Each drive wheel of a robot vacuum has a four-stage spur reducer, and this compound gear links its second shaft to the axle. Heights count from the motor's mounting face: a 14-tooth, module 0.6 pinion with +0.3 profile shift, 15 mm away, drives it between 7.5 and 10.8 mm, and it drives a 30-tooth, module 0.8 gear with −0.3 shift, 16.8 mm away, between 10.9 and 14.8 mm. The stages reduce 36:14 and 30:12 at a pressure angle of 20°. It runs on a fixed 2 mm hardened pin between faces at 7.7 and 15.0 mm; the axle takes up to 0.8 N·m at 82 rpm, in a closed case, and 100,000 gears are needed a year.

The ratios fix 36 teeth of module 0.6 and 12 teeth of module 0.8. The load then decides the material. At 0.8 N·m the 12 mm pitch radius of the axle's gear puts 67 N on the small pinion. Over the 3.9 mm of shared face that is 66.7 / (3.9 × 0.8 × 0.245) = 87 MPa at the tooth root. Acetal would yield, so I use sintered steel, hardened to about 45 HRC against wear.

Pressing suits the shape: two straight steps and a through bore, with a punch for each level. No teeth need cutting.

Twelve teeth would be undercut, so the pinion has +0.3 profile shift. The wheel has −0.3 to match its driver and keep the 15 mm centres.

The wheel ends at 10.6 mm, 0.3 mm short of the axle's gear, which overlaps it. The bore is 2.15 mm for free running on the pin, with 0.4 mm of end play in all.

The model, in build123d:

```python
"""Third gear."""

import functools
import math
from build123d import *

DRAFT = 0.6
THIRD = ((36, 0.6), (12, 0.8))
SHIFT, BACKLASH = 0.3, 0.1
THIRD_Z = (7.9, 10.6, 14.8)
GEAR_BORE = 2.15
GEARCASE_T = 16.7


def discs(points, d, bore=0):
    with BuildSketch() as sketch:
        with Locations(*points):
            Circle(d / 2)
            if bore:
                Circle(bore / 2, mode=Mode.SUBTRACT)
    return sketch.sketch


def disc(d, at=(0, 0), bore=0):
    return discs([at], d, bore)


def curved(*steps):
    """A closed outline: a point is reached by a line, a pair of points by an arc through the first."""
    here, edges = steps[0], []
    for step in [*steps[1:], steps[0]]:
        if isinstance(step[0], tuple):
            edges.append(Edge.make_three_point_arc(here, *step))
            here = step[1]
        elif math.dist(here, step) > 1e-6:
            edges.append(Edge.make_line(here, step))
            here = step
    face = Face(Wire(edges))
    return Sketch([face if face.normal_at().Z > 0 else -face])


def prisms(sketch, z0, z1, draft=DRAFT, plane=Plane.XY):
    """The sketch at z0, extruded to z1 and narrowing by its draft."""
    solids, way = [], math.copysign(1, z1 - z0)
    for face in sketch.faces():
        solid = Solid.extrude(Pos(0, 0, z0) * face, (0, 0, z1 - z0))
        if draft:
            sides = [f for f in solid.faces() if abs(f.normal_at().Z) < 0.5]
            solid = solid.draft(sides, Plane((0, 0, z0), z_dir=(0, 0, way)), draft)
        solids.append(plane.location * solid)
    return solids


def pad(sketch, z0, z1, draft=DRAFT, plane=Plane.XY):
    add(prisms(sketch, z0, z1, draft, plane))


def pocket(sketch, z0, z1, draft=DRAFT, plane=Plane.XY):
    add(prisms(sketch, z0, z1, draft, plane), mode=Mode.SUBTRACT)


def holes(points, d, z0, z1, plane=Plane.XY):
    pocket(discs(points, d), z0, z1, 0, plane)


@functools.cache
def gear(teeth, module, shift=0):
    """Involute spur gear of 20 degrees with a tooth along x."""
    pitch, angle = teeth * module / 2, math.radians(20)
    base, tip, root = pitch * math.cos(angle), pitch + module * (1 + shift), pitch - module * (1.25 - shift)
    involute = lambda a: math.tan(a) - a
    half = lambda r: (math.pi / 2 + 2 * shift * math.tan(angle) - BACKLASH) / teeth + involute(angle) - involute(math.acos(min(base / r, 1)))
    foot, steps = max(base, root), []
    for k in range(teeth):
        at = lambda r, side: (r * math.cos(2 * math.pi * k / teeth + side * half(r)), r * math.sin(2 * math.pi * k / teeth + side * half(r)))
        middle = (foot + tip) / 2
        steps += [at(root, -1), at(foot, -1), (at(middle, -1), at(tip, -1)), at(tip, 1), (at(middle, 1), at(foot, 1)), at(root, 1)]
    return curved(*steps)


def compound_gear(wheel, pinion, levels, shift=0, hub=None):
    with BuildPart() as gears:
        pad(gear(*wheel, -shift), levels[0], levels[1], 0)
        pad(gear(*pinion, SHIFT), levels[1], levels[2], 0)
        if hub:
            pad(disc(4), hub, levels[0], 0)
        holes([(0, 0)], GEAR_BORE, 0, GEARCASE_T)
    return gears.part


result = compound_gear(*THIRD, THIRD_Z, SHIFT)
```
